Behind the front face of a combat robot, one plate a year must hold the mount of a hammer boom against a pull that may reach 9 kN. From its centre, the plate rests forward against two uprights, 22 mm wide and 50 mm to each side, with M6 bolts at mid-height and 110 mm up and down; the mount's nose, 42 wide and 32 mm high, passes forward through the centre, and its foot, 42 wide and 92 mm high, bears on the back with M5 screws 16 mm to each side and 39 mm up and down. It also takes two M4 screws from the bottom rail, 1 and 16 mm left and 115 mm down, and M4 screws for four rubber mounts at (30, -73), (30, -16), (-30, 73) and (-30, 16) mm, all within 244 mm between the rails' flanges.

Everything here is a hole or a window in a flat sheet, so the plate is cut by laser from 5 mm 6061-T6, 122 x 240 mm, with no tooling.

The mount's foot pulls on the plate from behind, and the uprights hold it in front. Between the foot's edge and the upright lie 18 mm of free plate on each side. Held stiff at both edges, it sees 4.5 kN x 9 mm if the full 9 kN comes this way: 164 MPa on the 59 mm left beside the window, of the 240 it bears. At 4 mm it would be 256 MPa.

The window leaves 0.4 mm round the nose, so that the foot's screws can place the mount. The two rail holes lie only 5 mm from the bottom edge and are drilled through the rail's own holes, with plate and rail bolted to the uprights, so they need no jig. Two slots of 14 x 68 mm take out 25 g. Two further 8 mm holes complete the pattern.

The part in FreeCAD (millimetres):

```python
"""Central plate, lying on its back: x is right and y is up as seen from the robot's front, and z points forward."""

import FreeCAD as App
import Part
from FreeCAD import Vector

INNER_X = 50
BOLT_Z = 110
INNER_W = 22
PLATE_H, PLATE_T, PLATE_SLOT_W, PLATE_SLOT_Z = 240, 5, 14, (24, 92)
PLATE_W = 2 * INNER_X + INNER_W
PLATE_HOLE_D, PLATE_HOLE_AT = 8, (30, 73)
STAYS = ((-16, -115), (-1, -115))
ROOT_W = 42
ROOT_H = 32
ROOT_SCREWS = (32, 78)
MOUNTS = ((PLATE_HOLE_AT[0], -PLATE_HOLE_AT[1]), (PLATE_HOLE_AT[0], -16))
CLEAR = {3: 3.4, 4: 4.5, 5: 5.5, 6: 6.6, 8: 8.2, 10: 10.2}  # drilled holes by screw size; this plate has only the M4
COARSE, CUT_PLAY = {3: 3.6, 4: 4.8, 5: 5.8, 6: 7}, 0.8  # holes and windows that the laser cuts


def opposed(*points):
    """Places of the right half, then the same of the left."""
    return [(way * x, way * z) for way in (1, -1) for x, z in points]


def rounded_plate(width, height, radius):
    """Plate centred on the origin, with rounded corners."""
    box = Part.makeBox(width, height, PLATE_T, Vector(-width / 2, -height / 2, 0))
    corners = [e for e in box.Edges if abs(e.CenterOfMass.z - PLATE_T / 2) < 1e-6]
    return box.makeFillet(radius, corners)


def upright_slot(low, high, width):
    """Slot along y on the centre line, from low to high overall."""
    r = width / 2
    bottom, top = low + r, high - r
    wire = Part.Wire([
        Part.LineSegment(Vector(r, bottom, 0), Vector(r, top, 0)).toShape(),
        Part.Arc(Vector(r, top, 0), Vector(0, high, 0), Vector(-r, top, 0)).toShape(),
        Part.LineSegment(Vector(-r, top, 0), Vector(-r, bottom, 0)).toShape(),
        Part.Arc(Vector(-r, bottom, 0), Vector(0, low, 0), Vector(r, bottom, 0)).toShape(),
    ])
    return Part.Face(wire).extrude(Vector(0, 0, PLATE_T))


def holes(diameter, points):
    """Cylinders through the plate at the given places."""
    return [Part.makeCylinder(diameter / 2, PLATE_T, Vector(x, y, 0)) for x, y in points]


plate = rounded_plate(PLATE_W, PLATE_H, 2)

cuts = [rounded_plate(ROOT_W + CUT_PLAY, ROOT_H + CUT_PLAY, 0.5)]
cuts.append(upright_slot(PLATE_SLOT_Z[0], PLATE_SLOT_Z[1], PLATE_SLOT_W))
cuts.append(upright_slot(-PLATE_SLOT_Z[1], -PLATE_SLOT_Z[0], PLATE_SLOT_W))
cuts += holes(COARSE[6], [(x, y) for x in (-INNER_X, INNER_X) for y in (-BOLT_Z, 0, BOLT_Z)])
cuts += holes(COARSE[5], [(i * ROOT_SCREWS[0] / 2, j * ROOT_SCREWS[1] / 2) for i in (-1, 1) for j in (-1, 1)])
cuts += holes(PLATE_HOLE_D, opposed(PLATE_HOLE_AT))
cuts += holes(COARSE[4], opposed(*MOUNTS))
cuts += holes(CLEAR[4], STAYS)

result = plate.cut(cuts)
Part.show(result)
```
